A snap-in mains inlet needs a firm mount at the back of a bench instrument, where users push and pull the plug, 13.5 mm to one side of the inlet's middle, with up to 60 N. It fits a cut-out 47.5 mm wide and 27.5 mm high in 2 mm sheet, centred 30 mm above the chassis pads. The chassis ends 21 mm short of the mounting face; two M4 threads in its pads lie 28 mm apart, 31 mm in front of that face and centred on the inlet. Behind the face the plastic case has a notch up to 61.5 mm wide that reaches 47 mm above the pads, and this part should cover it from inside, at most 3 mm away. The chassis is earthed, and exposed metal here must be too. Volume is 1,000 a year.

The plug's force should go into the chassis and not into the plastic case, so the inlet sits in an L-shaped bracket screwed to the chassis. The inlet's barbs call for 2 mm sheet. Mild steel of that thickness, laser cut, bent once and zinc plated, also carries the earth through its screws; the earth test must prove that path.

The upright is 64 mm wide and 53 mm high, so it overlaps the notch by at least 1.2 mm at each side and 6 mm at the top. It leaves 8.2 mm of metal beside the cut-out and 9.2 mm above.

The foot is 38 mm long, to reach the threads across the 21 mm gap. Its weakest section is at the two 4.5 mm holes, where 55 mm of width remains. The plug is almost in line with one of them, so only half of that counts: 60 N x 29 mm / (27.5 x 2² / 6) = 95 MPa, two fifths of the steel's yield stress.

The part in build123d (millimetres):

```python
"""Rear panel."""

from build123d import *

INLET_X, INLET_Z, INLET_CUT = -40, 53, (47.5, 27.5)  # IEC 60320 C14 with fuse and switch
CHASSIS_Z = 13
PAD_H = 10
SHEET = 2
REAR_Y, REAR_W, REAR_H = 146, 64, 53
REAR_SCREWS = [(INLET_X + s * 14, 115) for s in (-1, 1)]
M4_CLEAR = 4.5
DECK_Z = CHASSIS_Z + PAD_H


def strip(t, *path):
    """The side view of sheet bent along a mid-line, with an inside radius of one thickness."""
    with BuildSketch() as side:
        with BuildLine():
            FilletPolyline(*path, radius=1.5 * t)
        trace(line_width=t)
    return side.sketch


REAR_FOOT = REAR_Y - REAR_SCREWS[0][1] + 7

with BuildPart() as panel:
    with BuildSketch(Plane.YZ):
        add(strip(SHEET, (-REAR_FOOT, SHEET / 2), (-SHEET / 2, SHEET / 2), (-SHEET / 2, REAR_H)))
    extrude(amount=REAR_W / 2, both=True)
    with BuildSketch(Plane.XZ):
        with Locations((0, INLET_Z - DECK_Z)):
            RectangleRounded(*INLET_CUT, 1.5)
    extrude(amount=SHEET, mode=Mode.SUBTRACT)
    with Locations([(x - INLET_X, y - REAR_Y) for x, y in REAR_SCREWS]):
        Hole(M4_CLEAR / 2)

result = panel.part
```
